- Job: closes the base of a hosed-down steering servo and holds its circuit board. 50,000 a year.
- Datum: centre of the underside, z up, mm.
- Case above: meets at z = 6, outline 40.5 x 20.5. Its lip hangs 0.52 lower, 1.3 inside the outline; its inner wall is 1.7 inside the outline, with the corners cut off 5.6 at 45° and the sides filled in from x = -1.6 to 13.5, and must centre this part. A 0.7 cord seal runs round the lip.
- Screws: four at (±17.5, ±7.5), driven from below, shank 2.0, head 4 x 1.2, 150 N each. Heads may not stand proud. Each shank takes a 2 x 0.6 O-ring.
- Board: 30 x 15.2 x 0.8, underside at z = 2.6; motor tabs reach down to z = 1.6.
- Lead: leaves at x = -20.25 through a rubber neck, 7.8 wide at z = 6.2, each flank narrowing 10° down to z = 2.4, with flanges 1.85 apart.

With a board, four screws, a seal and a lead to hold in 6 mm of height, this is a moulding. PA6-GF30 is stiff enough to keep the seal squeezed between the screws. Every feature opens up or down, so the tool needs no slides.

The floor is 1.1 mm, clear of the motor tabs by 0.5 mm. Corner ledges carry the board at 2.6 mm, and the screw bosses above them stand 0.3 mm off its ends. Recesses 1.4 mm deep hide the heads. Each head bears on 8.8 mm² round the 2.2 mm hole: 150 N gives 17 MPa, which the nylon can hold. The O-rings sit in 2.9 mm pockets at the inner end of the bosses, a 25% squeeze.

A rebate 0.52 mm deep takes seal and lip. Three pairs of small ribs rise inside the case wall with 0.05 mm of play. The side pairs are centred on x = -10.7, where the case's cut corners stop them within 0.1 mm toward the lead. The seal's groove at the far end then keeps at least 0.8 x 0.52 = 0.416 mm² for the cord's 0.385 mm². With the side pairs 0.4 mm farther from the lead, only the 2.2 mm screw holes in cover and case would stop the cover, after up to 0.2 mm, and the groove would narrow from 0.9 to 0.7 mm: 0.364 mm², too little for the cord. The side ribs stand 0.55 mm in from the wall, which leaves the board 0.3 mm a side. At the end ribs' 0.8 mm they would leave its long edges only 0.05 mm a side, which a routed board's usual ±0.1 mm and its play on the motor use up. The lead's notch is a wedge open at the joint, so closing the cover squeezes the rubber 0.16 mm on each flank and 0.2 mm at the foot.

The part in CadQuery (millimetres):

```python
"""Bottom cover."""

import math
import cadquery as cq

CASE_L, CASE_R = 40.5, 1.0
CASE_W = 20.5
BOTTOM_H = 6.0
SIDE_DRAFT = 2
DRAFT = 1
INSIDE_R = 0.4
SCREW_X, SCREW_Y = 17.5, 7.5
SCREW_HOLE = 2.2
GROOVE_LAND = 0.4
GROOVE_DEPTH = 0.52
SCREW_SEAL_D = 2.9
SCREW_SEAL_DEPTH = 0.8
BASE_T, BASE_EDGE, BOTTOM_INSET = 1.1, 0.4, 1.75
RECESS_R, RECESS_H = 2.2, 1.4
PILOT_X, PILOT_PITCH, PILOT_T, PILOT_H = -10.7, 3.6, 0.8, 1.0  # the side pairs stand close to the case's cut corners
SIDE_PILOT_T = 0.55  # how far the side ribs stand in from the wall, clear of the board
BOARD_Z = 2.6
NOTCH_W, NOTCH_Z, NOTCH_TAPER = 7.4, 2.6, 10  # a wedge, this wide at the seam
SCREWS = [(sx * SCREW_X, sy * SCREW_Y) for sx in (-1, 1) for sy in (-1, 1)]


def drafted_block(z, length, width, radius, height, draft):
    """A rounded block, full size at z, that narrows along its height (downward if negative)."""
    step = abs(height) * math.tan(math.radians(draft))
    near = cq.Sketch().rect(length, width).vertices().fillet(radius)
    far = cq.Sketch().rect(length - 2 * step, width - 2 * step).vertices().fillet(radius - step)
    return (
        cq.Workplane("XY", origin=(0, 0, z))
        .placeSketch(near, far.moved(cq.Location(cq.Vector(0, 0, height))))
        .loft()
    )


def corner_blocks(z0, z1, radius):
    """Four drafted blocks that run out over the case's corners, rounded about the screws."""
    reach = 4
    block = drafted_block(z0, 2 * radius + reach, 2 * radius + reach, radius, z1 - z0, DRAFT).val()
    return (
        cq.Workplane("XY")
        .rarray(2 * SCREW_X + reach, 2 * SCREW_Y + reach, 2, 2)
        .eachpoint(lambda loc: block.moved(loc), combine=True)
    )


def bottom_cover_skin():
    return (
        drafted_block(BOTTOM_H, CASE_L, CASE_W, CASE_R, -BOTTOM_H, SIDE_DRAFT)
        .faces("<Z").edges().fillet(BASE_EDGE)
        .cut(corner_blocks(0, RECESS_H, RECESS_R))
    )


def notch():
    """The wedge in the bottom cover's end wall."""
    top = NOTCH_W / 2
    bottom = top - (BOTTOM_H - NOTCH_Z) * math.tan(math.radians(NOTCH_TAPER))
    return (
        cq.Workplane("YZ", origin=(-CASE_L / 2, 0, 0))
        .polyline([(-top, BOTTOM_H), (-bottom, NOTCH_Z), (bottom, NOTCH_Z), (top, BOTTOM_H)])
        .close()
        .extrude(BOTTOM_INSET + 0.5)
        .edges("|X").edges("<Z").fillet(INSIDE_R)
    )


side, end, ledge = CASE_W / 2 - BOTTOM_INSET, CASE_L / 2 - BOTTOM_INSET, BOTTOM_H - GROOVE_DEPTH
room = (
    drafted_block(BOTTOM_H, 2 * end, 2 * side, CASE_R, BASE_T - BOTTOM_H, DRAFT)
    .faces("<Z").edges().fillet(INSIDE_R)
    .cut(corner_blocks(BASE_T, BOARD_Z, RECESS_R + BASE_T))  # ledges for the board
    .cut(corner_blocks(BOARD_Z, BOTTOM_H, RECESS_R))  # screw bosses
)

# rebate for the seam ring and the case's lip; it turns about the four screws
rebate = (
    cq.Workplane("XY", origin=(0, 0, ledge))
    .rect(CASE_L - 2 * GROOVE_LAND, CASE_W - 2 * GROOVE_LAND)
    .extrude(GROOVE_DEPTH)
    .edges("|Z").fillet(CASE_L / 2 - SCREW_X - GROOVE_LAND)
)
cover = bottom_cover_skin().cut(room).cut(rebate)

# Three pairs of ribs stand proud and pilot in the middle case
pair = (-PILOT_PITCH / 2, PILOT_PITCH / 2)
side_ribs = [(PILOT_X + step, y * (side - SIDE_PILOT_T / 2)) for y in (-1, 1) for step in pair]
end_ribs = [(end - PILOT_T / 2, step) for step in pair]
spread = 2 * (ledge - BASE_T) * math.tan(math.radians(DRAFT))
for ribs, width in ((side_ribs, SIDE_PILOT_T), (end_ribs, PILOT_T)):
    feet = (
        cq.Workplane("XY", origin=(0, 0, BASE_T))
        .pushPoints(ribs)
        .rect(PILOT_T + spread, width + spread)
        .extrude(ledge - BASE_T, taper=DRAFT)
    )
    pilots = (
        cq.Workplane("XY", origin=(0, 0, ledge))
        .pushPoints(ribs)
        .rect(PILOT_T, width)
        .extrude(PILOT_H, taper=5)
    )
    cover = cover.union(feet).union(pilots)

cover = cover.cut(notch())

# Each screw's head bears on the full face of its recess; its O-ring lies at the other end of the boss
cover = (
    cover.copyWorkplane(cq.Workplane("XY", origin=(0, 0, ledge)))
    .pushPoints(SCREWS)
    .cboreHole(SCREW_HOLE, SCREW_SEAL_D, SCREW_SEAL_DEPTH)
)

result = cover
```
